Beginners drop this 1.09 kg quadcopter from half a metre onto sports-hall floors, and each of its four feet must take its share, about 1.3 J, without marking the floor. The foot goes on a metal leg, 12.5 mm wide and 4 mm thick, that leans 30° from the vertical; its lowest corner ends 11 mm above the floor. Each narrow edge of the leg has a barb 0.35 mm proud, 5 mm from the tip. The leg widens from 30 mm above the floor, so the foot must end below that. It is pushed on by hand, must stay on in flight, and can be replaced. 800 are needed a year, for dry use at 5 to 35 °C.

Soft, tough and replaceable points to a thermoplastic polyurethane. At 800 a year a small mould is worth having, and it gives a smooth socket.

The socket is 3.9 mm across for the 4 mm leg, so it grips the faces, and the barbs bite into its ends. Its mouth flares by 0.5 mm over the last 2 mm, to start the leg by hand. The cuff is 9.5 mm wide, which leaves 2.8 mm of wall on each face of the leg. Three raised ribs cross it on each side.

Below the leg lie 11 mm of soft material over a flat sole about 20 mm long. If it gives 5 mm, 1.3 J means about 260 N on average; a drop test must confirm that. The toe is 6.8 mm wide, and pockets on both sides thin it to a 3 mm web, which limits sink marks. The mould parts in the middle plane with 1.5° of draft, and a slide forms the socket.

CAD program (CadQuery, mm):

```python
"""Foot. The outlines are drawn with y as the height above the floor. The solid is then turned to the leg: its origin is the leg's lowest corner, in the middle of the leg's thickness, and +y runs up along the leg."""

import math
import cadquery as cq

ARM_T = 4
SHIN, SHIN_LEAN, SHIN_W = (-89, 11), 30, 12.5
FOOT = cq.Location((*SHIN, 0), (0, 0, SHIN_LEAN))
FOOT_W, TOE_W, FOOT_RIB_W, FOOT_DRAFT, FOOT_TOP = 9.5, 6.8, 2.6, 1.5, 27.5
FOOT_GRIP = 0.1
MOUTH_FLARE, MOUTH_DEPTH = 0.5, 2  # lead-in for the leg
FOOT_CUFF = [(-90, 7.5, 2), (-74.5, 16, 2), (-81.8, 26.8, 0.8), (-101.2, 26.8, 0.8)]
FOOT_OUTLINE = [(-95, 0, 1), (-75, 0, 1), (-74, 5, 1), (-78, 7, 1), (-69, 10, 5), (-66, 17, 4), (-68, 22, 1), (-76, 22, 8), (-81, FOOT_TOP, 1), (-103, FOOT_TOP, 1), (-98.5, 19, 1), (-100.5, 16.5, 0.8), (-95.5, 10, 1), (-98, 8, 0.8), (-93.5, 3.5, 1)]
FOOT_RIBS = [((-96, 22), (-84, 24)), ((-93, 15), (-72, 18)), ((-91, 8), (-76, 12))]
TOE_POCKET, TOE_WEB = [(-91.5, 2.4, 0.6), (-77.5, 2.4, 0.6), (-81.5, 6.2, 2), (-82, 8.4, 0.5), (-91.5, 5.8, 0.8)], 3


def polar(radius, angle):
    return radius * math.cos(math.radians(angle)), radius * math.sin(math.radians(angle))


def rounded(corners):
    """A face through corners of x, y and radius."""
    points = [corner[:2] for corner in corners]
    face = cq.Sketch().polygon(points + points[:1])
    for x, y, radius in corners:
        if radius:
            face = face.reset().vertices(cq.selectors.NearestToPointSelector((x, y, 0))).fillet(radius)
    return face.reset()


def slot_between(start, end, width):
    dx, dy = end[0] - start[0], end[1] - start[1]
    middle = ((start[0] + end[0]) / 2, (start[1] + end[1]) / 2)
    return cq.Sketch().push([middle]).slot(math.hypot(dx, dy), width, angle=math.degrees(math.atan2(dy, dx))).reset()


def foot_socket():
    """The room for the leg in the foot, and its flared mouth, both running on past the foot's top."""
    thickness, slant = ARM_T - FOOT_GRIP, math.cos(math.radians(SHIN_LEAN))

    def mouth(level, flare):
        middle = (level - SHIN[1] - polar(SHIN_W / 2, SHIN_LEAN)[1]) / slant
        plane = cq.Plane((SHIN_W / 2, middle, 0), (*polar(1, -SHIN_LEAN), 0), (*polar(1, 90 - SHIN_LEAN), 0))
        return cq.Workplane(plane).rect((SHIN_W + 2 * flare) / slant, thickness + 2 * flare).val()

    top = mouth(FOOT_TOP, MOUTH_FLARE)
    flared = cq.Solid.makeLoft([mouth(FOOT_TOP - MOUTH_DEPTH, 0), top])
    above = cq.Solid.extrudeLinear(top, [], cq.Vector(0, 30, 0))
    return (
        cq.Workplane("XY")
        .placeSketch(rounded([(0, 0, 1), (SHIN_W, 0, 1), (SHIN_W, 30, 0), (0, 30, 0)]))
        .extrude(thickness / 2, both=True)
        .union(cq.Workplane(obj=flared))
        .union(cq.Workplane(obj=above))
    )


floor = cq.Workplane(cq.Plane(FOOT.inverse))

foot = floor.placeSketch(rounded(FOOT_OUTLINE)).extrude(TOE_W / 2, taper=FOOT_DRAFT)
foot = foot.union(floor.placeSketch(rounded(FOOT_CUFF)).extrude(FOOT_W / 2, taper=FOOT_DRAFT))
for rib in FOOT_RIBS:
    foot = foot.union(floor.placeSketch(slot_between(*rib, FOOT_RIB_W)).extrude((FOOT_W + 1.6) / 2, taper=FOOT_DRAFT))

pocket = floor.workplane(offset=TOE_WEB / 2).placeSketch(rounded(TOE_POCKET)).extrude(FOOT_W / 2, taper=-FOOT_DRAFT)

result = foot.cut(pocket).mirror("XY", union=True).cut(foot_socket())
```
